A hook's safety latch must snap shut whichever way up the hook hangs. This part drives it.

Interfaces, from the latch's pivot axis:

- a 7.9 mm pivot pin, with a fixed lug 6 mm thick in the middle of it;
- a pocket in the latch, 19 mm wide, centred on the lug;
- the hook's shank, an 18 mm round whose surface lies 9 mm below the pivot, free to bear on from 20 mm along;
- the inside of the latch's back, to push on 13 mm up the latch from the pivot.

The shut latch stands 44° up from the shank and turns 57° toward it to open. It weighs about 50 g and its nose is 59 mm from the pivot. The force at the nose must stay between 2 and 10 N over the whole stroke, without pulling the latch to one side. The hook is used outdoors. 10,000 are needed a year.

An even push with a lug in the way suggests two coils, one on each side, bent from a single wire. A loop joins them, straddles the lug and rests on the shank 24 mm along. Two legs press on the latch's back.

The wire is 1.2 mm music wire, zinc plated and baked, formed on a CNC wire bender. The coils have a mean diameter of 12.5 mm and 3.3 turns each. Side by side they are 18.6 mm wide, inside the 19 mm pocket.

Together the coils give about 290 N mm per radian, arms included. They are drawn as fitted and formed 34° more open. That gives 290 x 0.59 / 59 = 3 N at the nose when shut, and 7 to 8 N when open.

One coil is left-hand and the other right-hand, so opening winds both tighter. The wire then sees about 1,500 MPa, some 70 % of its strength. The 11.3 mm bore still clears the pin as it shrinks.

The part in CadQuery (millimetres):

```python
"""Spring. A loop, a left-hand and a right-hand coil, and two legs; opening the latch winds both coils tighter.

Origin in the middle of the coils, 1.2 mm along the shank and 1.2 mm toward it from the latch's pivot axis;
x along the shank, y away from it, z along the pivot axis.
"""

from math import asin, atan2, cos, degrees, hypot, radians, sin, sqrt
import cadquery as cq

BAR_D = 18
BEND_R = 36  # centre line
PIVOT = cq.Vector(-22.5, 18)  # of the latch, from the middle of the shank's axis
PIVOT_HOLE = 8
LATCH_LENGTH = 59
WALL = 2.5  # of the back
HUMP_X, HUMP_Y = -11, 11  # crest of the back
BLADE_X, BLADE_T, BLADE_FROM = -4.5, 4.5, 25  # inner face, thickness, start
SEAT_DEPTH = 1.8  # so far the hook's tip sinks into a 120 degree vee in the latch's nose
NOSE_R = 1
RIVET_D = PIVOT_HOLE - 0.1
WIRE_D, COIL_R = 1.2, 6.25
COIL_TURNS, COIL_PITCH = 3, 1.25  # whole turns a side
LOOP_R, LOOP_REACH = 4.5, 24
LEG_REACH = 13
COIL_LEAN = 2  # direction in which loop and legs push the coils against the rivet


def nose_angle(x, y):
    """Angle from shank to latch when the middle of the nose's corner at x stands y off the shank's axis."""
    reach = LATCH_LENGTH - NOSE_R
    return degrees(asin((y - PIVOT.y) / hypot(x, reach)) + atan2(x, reach))


def tangent(point, radius, side):
    """Direction and length of the tangent to a point from a circle about the origin; side 1 leaves it on the right."""
    return degrees(atan2(point.y, point.x) + side * asin(radius / point.Length)), sqrt(point.Length**2 - radius**2)


def polar(radius, angle, z=0):
    return cq.Vector(radius * cos(radians(angle)), radius * sin(radians(angle)), z)


SHUT = nose_angle(BLADE_X - BLADE_T + NOSE_R, 2 * BEND_R - BAR_D / 2 + SEAT_DEPTH - NOSE_R)
LATCH_PLACE = cq.Location(PIVOT, cq.Vector(0, 0, 1), SHUT - 90)
COIL_CENTRE = PIVOT + polar(COIL_R - (WIRE_D + RIVET_D) / 2, SHUT - 90 + COIL_LEAN)
LOOP_END = cq.Vector(PIVOT.x + LOOP_REACH, (BAR_D + WIRE_D) / 2)
LEG_X = BLADE_X + (HUMP_X + WALL - BLADE_X) * (BLADE_FROM - LEG_REACH) / (BLADE_FROM - HUMP_Y) + WIRE_D / 2
LEG_END = cq.Vector((LATCH_PLACE * cq.Location(cq.Vector(LEG_X, LEG_REACH, 0))).toTuple()[0])
ARM_ANGLE, ARM_LENGTH = tangent(LOOP_END - COIL_CENTRE, COIL_R, 1)
LEG_ANGLE, LEG_LENGTH = tangent(LEG_END - COIL_CENTRE, COIL_R, -1)
COIL_ANGLE = 360 * COIL_TURNS + 180 - (LEG_ANGLE - ARM_ANGLE)
LEG_Z = LOOP_R + COIL_PITCH * COIL_ANGLE / 360

start = polar(COIL_R, ARM_ANGLE - 90, LOOP_R)
arm_end = start + polar(ARM_LENGTH - LOOP_R, ARM_ANGLE)
arm = cq.Edge.makeLine(arm_end, start)
loop = cq.Edge.makeTangentArc(arm_end, polar(1, ARM_ANGLE), LOOP_END - COIL_CENTRE)
coil = cq.Wire.makeHelix(COIL_PITCH, LEG_Z - LOOP_R, COIL_R, lefthand=True)
coil = coil.moved(cq.Location(cq.Vector(0, 0, LOOP_R), cq.Vector(0, 0, 1), ARM_ANGLE - 90))
end = polar(COIL_R, LEG_ANGLE + 90, LEG_Z)
leg = cq.Edge.makeLine(end, end + polar(LEG_LENGTH, LEG_ANGLE))

half = [arm, loop, coil.Edges()[0], leg]
path = cq.Wire.combine(half + [edge.mirror("XY") for edge in half])[0]

result = (
    cq.Workplane(cq.Plane(origin=path.startPoint(), normal=path.tangentAt(0)))
    .circle(WIRE_D / 2)
    .sweep(cq.Workplane(obj=path), transition="transformed")
)
```
